- Slides down around a pipette's tip cone and pushes off the used tip; 100,000 a year.
- Datum: handle mouth on the cone's axis, z up, pusher side +x.
- Cone inside: 4.75 mm at z −89, 5.6 mm at −77, 6.4 mm at −76, 8 mm at −15, 14 mm from −3 up.
- Tip rim: 6.4 to 7.4 mm across, top at z −82. Leave about 1.8 mm at rest.
- Rest stop: closure face at z 2.1, rear edge at x 13.3.
- Handle mouth: 18.8 mm wide, x −11.2 to 16.8, about 10 mm wide at the rear. The sleeve's top leaves it and must find its way back.
- Pusher fork: x 14.3 to 15.8, 6 mm wide, lower end z 2.4. Its 1.6 mm slot widens to 3 mm between z 3.8 and 5.8. It must snap on, push down and pull back.
- Travel 7.7 mm, 25 N.
- The lowest 50 mm of the pipette enters a 13 mm tube.

This long thin shell is moulded in PP, which is light, slides on the cone and shrugs off ethanol.

The tube is 9.6 mm across at its end and 11.2 mm at z −19.5, so it enters the 13 mm tube. Above that it flares into an oval that clears the 14 mm part of the cone. The wall is 1.2 mm. At 25 N the lower tube sees 25 / 31.7 mm² = 0.8 MPa of plain compression. The fork pushes 15 mm off the axis, so bending adds up to 25 × 15 / 59.4 mm³ = 6.3 MPa. Together that is 7.1 MPa, well below PP's yield of about 30 MPa.

The end bore narrows to 5.9 mm, so the end face covers the tip's whole rim yet clears the cone. It sits at z −80.2, 1.8 mm above the tip.

The top flange follows the handle's mouth with 0.25 mm of play. Its 0.5 mm chamfer leads it back in. Behind the closure stands a stud with a 1.4 mm neck and a 2.8 mm barbed head for the fork. A 0.9 mm ramp on its front guides it past the closure's edge.

The model, in build123d:

```python
"""Ejector sleeve."""

from math import radians, tan
from build123d import *

DRAFT, PLAY, FIT, MARGIN, EDGE = 0.55, 0.25, 0.1, 0.3, 0.5  # of mouldings: draft, running and locating play, overtravel of a catch, edge radius
FLAT_X = 4
ROOM_HALF_W, ROOM_FRONT, ROOM_REAR, ROOM_REAR_HALF_W = 9.4, 11.2, 16.8, 5.1
SLEEVE_END, SLEEVE_NECK, SLEEVE_HEAD, SLEEVE_WALL, SLEEVE_BORE = -80.2, -19.5, -12.5, 1.2, 5.9
SLEEVE_OVALS = [(0, 4.8, 4.8), (0, 5.6, 5.6), (1.6, 10, 8.6), (1.7, 10.3, 8.8)]  # centre and half axes at end, neck, head and flange
FLANGE, FLANGE_T = -0.3, 2.4
BLADE_W = 6
LATCH_X, LATCH_Z, LATCH_H, LATCH_NECK, LATCH_BARB, LATCH_RAMP = (13.7, 16.4), 3.8, 1.5, 1.4, 0.7, 0.9  # clear of the handle when the ejector is down
CLOSURE = FLANGE + FLANGE_T
ON_BASE = (Align.CENTER, Align.CENTER, Align.MIN)


def lean(height):
    """What a drafted wall moves over this height."""
    return height * tan(radians(DRAFT))


def level(z):
    return Plane.XY.offset(z)


def profile(*points, plane=Plane.XZ):
    """A closed outline; on XZ, the half section of a round piece."""
    return plane * Face(Wire.make_polygon(points))


def both_sides(*points):
    """The corners of an outline that is symmetric about its first axis."""
    return [*((u, -v) for u, v in points), *reversed(points)]


def room(z, play=0):
    """The handle's inside at height z, less the play of what fits in it."""
    with BuildSketch() as sketch:
        with BuildLine():
            ThreePointArc((-FLAT_X, ROOM_HALF_W), (-ROOM_FRONT, 0), (-FLAT_X, -ROOM_HALF_W))
            Polyline(both_sides((-FLAT_X, ROOM_HALF_W), (FLAT_X, ROOM_HALF_W), (ROOM_REAR, ROOM_REAR_HALF_W)))
        make_face()
        if lean(z) + play:
            offset(amount=-lean(z) - play, kind=Kind.INTERSECTION)
    return sketch.sketch.face()


def sleeve_body(wall, start, end):
    """The sleeve's round tube, flaring into an oval head; with a wall, its inside."""
    heights = (start, SLEEVE_NECK + wall / 3, SLEEVE_HEAD + wall / 3, end)
    return Solid.make_loft([Wire.make_ellipse(a - wall, b - wall, Plane((x, 0, z))) for z, (x, a, b) in zip(heights, SLEEVE_OVALS)], ruled=True)


neck, head, top = LATCH_NECK / 2, LATCH_NECK / 2 + LATCH_BARB, LATCH_Z + LATCH_H
with BuildPart() as sleeve:
    add(sleeve_body(0, SLEEVE_END, FLANGE))
    fillet(sleeve.edges().filter_by_position(Axis.Z, SLEEVE_NECK - 1, SLEEVE_HEAD + 1).filter_by(lambda e: e.is_closed), 4)
    with BuildSketch(level(FLANGE)):
        add(room(CLOSURE, PLAY))
    extrude(amount=FLANGE_T - EDGE)
    extrude(level(CLOSURE - EDGE) * room(CLOSURE, PLAY), EDGE, dir=(0, 0, 1), taper=45)  # leads the flange back into the handle's mouth
    add(sleeve_body(SLEEVE_WALL, SLEEVE_END + 1.5, CLOSURE), mode=Mode.SUBTRACT)
    with Locations((0, 0, SLEEVE_END)):  # under the 6.4 mm collar of tip 200
        Cylinder(SLEEVE_BORE / 2, 2, align=ON_BASE, mode=Mode.SUBTRACT)
    with BuildSketch(Plane.YZ.offset(LATCH_X[0])):  # flat seat and barbed stud for the pusher's fork
        stud = both_sides((CLOSURE - EDGE, BLADE_W / 2), (CLOSURE, BLADE_W / 2), (CLOSURE, neck), (LATCH_Z, neck), (LATCH_Z, head), (LATCH_Z + MARGIN, head), (top, neck - FIT))
        Polygon(*((y, z) for z, y in reversed(stud)), align=None)
    extrude(amount=LATCH_X[1] - LATCH_X[0])
    ramp = profile((LATCH_X[0], LATCH_Z + MARGIN), (LATCH_X[0] + LATCH_RAMP, top), (LATCH_X[0], top))  # leads the stud back past the closure's edge
    extrude(ramp, head, both=True, mode=Mode.SUBTRACT)

result = sleeve.part
```
